A robot lifts storage shelves on a flat aluminium ring, 436 mm inside and 600 mm outside. The ring needs a grippy covering, laid as two equal halves. This part is one half.

- Shelf: flat steel base, 450 kg in all, pushing sideways with up to 450 N when the robot brakes.
- Eight countersunk screws hold the ring, with heads 11.2 mm across and flush. From the ring's centre they lie at (±254, ±50) and (±50, ±254) mm. They have to be undone with the covering in place.
- A plastic cover inside the ring stands 1.2 mm above the ring's face, and the shelf must never touch it.
- Dust and traces of oil on the shelf bases.
- 6,000 halves a year.

Spread over the whole ring, 4.4 kN is only about 0.04 MPa, so the rubber hardly sinks and 3 mm is enough to keep the shelf off the 1.2 mm cover. The sideways push asks for a friction of 450/4,415 = 0.1, which leaves room for dust. NBR stands the oil.

Dust needs somewhere to go. I mould in grooves 1 mm deep: two round ones, 14 mm in from each edge, and five radial ones 3 mm wide at 30° steps. The halves stop 1.5 mm short of the centreline, so each seam is a 3 mm gap that continues the same pattern.

The half is compression moulded and bonded down. It keeps 1 mm inside the ring's edges, with a bevelled rim that a shelf can't catch and peel. Four 12 mm holes leave the screw heads open.

CAD program (build123d, mm):

```python
"""Top pad."""

from build123d import *

TABLE_D = 600
RING_ID = 436
PAD_T = 3
PAD_SEAM = 3
PAD_SECTOR = 30
RING_SCREW_X = 254
RING_SCREW_Y = 50


def corners(x, y):
    return [(x, y), (x, -y), (-x, -y), (-x, y)]


RING_SCREWS = corners(RING_SCREW_X, RING_SCREW_Y) + corners(RING_SCREW_Y, RING_SCREW_X)


def half_section(points):
    """The sketch of a turned shape from (radius, z) corners; a third number rounds that corner."""
    with BuildSketch(Plane.XZ, mode=Mode.PRIVATE) as s:
        with BuildLine():
            Polyline([p[:2] for p in points], close=True)
        make_face()
        for r, z, radius in (p for p in points if len(p) == 3):
            fillet(s.vertices().sort_by_distance((r, z, 0))[0], radius)
    return s.sketch


def turned(points, mode=Mode.ADD):
    revolve(half_section(points), Axis.Z, mode=mode)


def rounds(d, z0, z1, at=((0, 0),), mode=Mode.ADD, plane=Plane.XY):
    """Cylinders from z0 to z1 over a plane."""
    add([plane * Solid.make_cylinder(d / 2, abs(z1 - z0), Plane((x, y, min(z0, z1)))) for x, y in at], mode=mode)


def holes(d, z0, z1, at=((0, 0),), plane=Plane.XY):
    rounds(d, z0, z1, at, Mode.SUBTRACT, plane)


def pads(w, l, r, z0, z1, at=((0, 0),), taper=0, mode=Mode.ADD, plane=Plane.XY):
    """Blocks w by l at z0, with corners r, that lean in by taper on their way to z1."""
    with BuildSketch(plane.offset(z0), mode=Mode.PRIVATE) as s:
        with Locations(*at):
            RectangleRounded(w, l, r) if r else Rectangle(w, l)
    extrude(s.sketch, z1 - z0, taper=taper, mode=mode)


def pockets(w, l, r, z0, z1, at=((0, 0),), taper=0, plane=Plane.XY):
    pads(w, l, r, z0, z1, at, taper, Mode.SUBTRACT, plane)


r0, r1 = RING_ID / 2 + 1, TABLE_D / 2 - 1
with BuildPart() as p:
    turned([(r0, 0), (r1, 0), (r1 - 1, PAD_T), (r0 + 1, PAD_T)])
    for r in (r0 + 14, r1 - 14):
        turned([(r - 1.5, PAD_T), (r - 1, PAD_T - 1), (r + 1, PAD_T - 1), (r + 1.5, PAD_T)], Mode.SUBTRACT)
    for angle in range(PAD_SECTOR - 90, 90, PAD_SECTOR):
        pockets(r1 - r0, 3, 0, PAD_T, PAD_T - 1, [((r0 + r1) / 2, 0)], 25, Plane.XY.rotated((0, 0, angle)))
    split(bisect_by=Plane.YZ.offset(PAD_SEAM / 2))
    holes(12, 0, PAD_T, RING_SCREWS)

result = p.part
```
